Please design the adapter between a robot's wrist and its gripper. Origin: centre of the pilot hole in the wrist's front face; X across, Y up, Z forward.

- Wrist: front face 32 wide, from Y −9.5 to 10. Pilot hole 8, 5 deep. In its top face, at Y 10, two M3 threads at X ±6, Z −7.5, 8 deep. Behind them a lug rises 17.5 from that face, at X −20 to −8.5 and from Z −15 back, with a 3.2 fillet at its foot.
- Gripper: flat back at Z 6, 42 wide, top at Y 22. Its rear corners lean in at 45°, and we want that line continued. Its fingers reach down to Y −80 at their lowest.
- The gripper's back has nine 4.8 holes, 4 deep, on an 8 pitch turned by 45°, centred at (0, 3.5). They are for toy-brick pins and free for locating.
- Two M3 × 30 screws enter from the wrist side at (±12, 16) and reach threads in the gripper.

It carries 0.65 kg of work plus a 0.11 kg gripper, and knocks from students. The gripper is changed by hand tools. 400 a year, indoors.

The load is small, 0.76 × 9.81 = 7.5 N, but the shape has features on three sides. Powder-printed PA12 gives them in one piece without tooling.

A 6 mm plate fills the space between wrist and gripper, with its sides sloped at 45° to carry on the gripper's line. A tongue 17.8 wide and 9.5 thick reaches 11.5 back over the wrist's top, where two M3 × 16 screws go in from above. A 7.7 boss, 4 long, enters the pilot hole.

The knocks set the tongue's thickness. When the fingertips are pushed forward, the plate leaves the wrist's face and the tongue alone bends. With a tongue 22 wide and 3.5 thick, a light knock of 30 N at Y −80 would act 92 below the tongue's middle: 30 × 92 = 2760 N mm, over (22 − 2 × 3.4) × 3.5² / 6 = 31 mm³ across the screw holes, is 89 MPa, and printed PA12 breaks at about 48. Its edges would also stand 0.06 in the way of the gripper screws' heads. With the tongue 9.5 thick and 17.8 wide, the knock acts 95 below its middle: 30 × 95 = 2850 N mm, over (17.8 − 2 × 3.4) × 9.5² / 6 = 165 mm³, is 17 MPa, and the heads pass with 0.35 to spare.

The brick holes locate the gripper, so it needs no others. I use the two at X ±11.3, the widest level pair. One peg is round, 4.5 across. The other is relieved toward the first, so it only stops rotation, and small errors in their distance don't jam. Both are 3.3 long and don't reach the bottom.

The gripper's screws sit in 6 mm counterbores, 3 deep, flush with the wrist side. They go in before the mount goes on the wrist, because the lug then stands behind one of them. At the wrist side the counterbores come within 0.1 of the plate's sloped sides, which is too thin to print. So each is opened to the side, 5 wide, for its first 1 mm, which leaves a wall of 0.8.

The model, in CadQuery:

```python
"""Gripper mount. X across, Y up, Z forward; the brief's origin, the pilot hole's centre, lies at (0, 3, -23).

WRIST_FRONT and the first numbers in TOOL_SCREWS count rearward from the wrist's axis, 41.5 behind its front face.
"""

import math
import cadquery as cq


def polar(r, degrees, about=(0, 0)):
    return about[0] + r * math.cos(math.radians(degrees)), about[1] + r * math.sin(math.radians(degrees))


def beside(origin, way, along, left):
    """The point so far along a direction, and so far to the left of it."""
    return polar(left, way + 90, polar(along, way, origin))


CLEARANCE = {2: 2.4, 3: 3.4, 4: 4.5}
WRIST_FRONT = -41.5
WRIST_BOTTOM = -9.5
WRIST_TOP = 10
TOOL_SCREWS = [(-34, s * 6) for s in (-1, 1)]
TOOL_PILOT = 8
TOOL_PILOT_DEPTH = 5
GRIP_HALF = 26.5
GRIP_TOP = 25
GRIP_ROOM = -11.6
GRIP_BACK = -17
GRIP_DEPTH = 23
GRIP_BELOW_WRIST = 3
SHELL_BOLTS = [(s * 12, 19) for s in (-1, 1)]
BRICK_HOLE, BRICK_PITCH, BRICK_CENTRE = 4.8, 8, (0, 6.5)  # toy-brick pins
BRICK_HOLES = [beside(BRICK_CENTRE, 45, i * BRICK_PITCH, j * BRICK_PITCH) for i in (-1, 0, 1) for j in (-1, 0, 1)]
PEG_D, PEG_L, PEG_DIAMOND = BRICK_HOLE - 0.3, 3.3, (1.7, 3.1)  # the mount's pegs, and half the diagonals of the second one's relief
TONGUE_W, TONGUE_L, TONGUE_T = 17.8, 11.5, 9.5  # thick for knocks at the fingertips, and narrow to let the gripper screws' heads pass
OPENING_W, OPENING_DEPTH = 5, 1  # each counterbore opens to the side, where its wall would be too thin to print


def top(z):
    return cq.Workplane("XY", origin=(0, 0, z))


def grip_half(z):
    """Seen from above: the rear corners lean in at 45 degrees."""
    return GRIP_HALF - (GRIP_ROOM - z)


def diamond_peg(at):
    """Relieved toward the round peg, it only clocks the gripper."""
    relief = (
        top(GRIP_BACK)
        .polyline([polar(PEG_DIAMOND[k % 2], 90 * k, at) for k in range(4)])
        .close()
        .extrude(PEG_L)
    )
    return top(GRIP_BACK).moveTo(*at).circle(PEG_D / 2).extrude(PEG_L).intersect(relief)


level = GRIP_BELOW_WRIST
rear, front = grip_half(-GRIP_DEPTH), grip_half(GRIP_BACK)
plate = (
    cq.Workplane("XZ", origin=(0, GRIP_TOP, 0))
    .polyline([(-rear, -GRIP_DEPTH), (rear, -GRIP_DEPTH), (front, GRIP_BACK), (-front, GRIP_BACK)])
    .close()
    .extrude(GRIP_TOP - level - WRIST_BOTTOM)
)

tongue = (
    cq.Workplane("XZ", origin=(0, level + WRIST_TOP + TONGUE_T, 0))
    .moveTo(0, -GRIP_DEPTH - TONGUE_L / 2)
    .rect(TONGUE_W, TONGUE_L)
    .pushPoints([(z, WRIST_FRONT - x - GRIP_DEPTH) for x, z in TOOL_SCREWS])
    .circle(CLEARANCE[3] / 2)
    .extrude(TONGUE_T)
    .faces("<Z")
    .edges("|Y")
    .fillet(3)
)

pilot = (
    top(-GRIP_DEPTH)
    .moveTo(0, level)
    .circle((TOOL_PILOT - 0.3) / 2)
    .extrude(1 - TOOL_PILOT_DEPTH)
)
round_peg = top(GRIP_BACK).moveTo(*BRICK_HOLES[2]).circle(PEG_D / 2).extrude(PEG_L)

plate = (
    plate.copyWorkplane(top(-GRIP_DEPTH))
    .pushPoints(SHELL_BOLTS)
    .circle(CLEARANCE[3] / 2)
    .cutBlind(10)
    .pushPoints(SHELL_BOLTS)
    .circle(6 / 2)
    .cutBlind(3)
)
for x, y in SHELL_BOLTS:
    opening = top(-GRIP_DEPTH).moveTo(1.5 * x, y).rect(abs(x), OPENING_W).extrude(OPENING_DEPTH)
    plate = plate.cut(opening)

result = (
    plate.union(tongue)
    .union(pilot)
    .union(round_peg)
    .union(diamond_peg(BRICK_HOLES[6]))
)
```
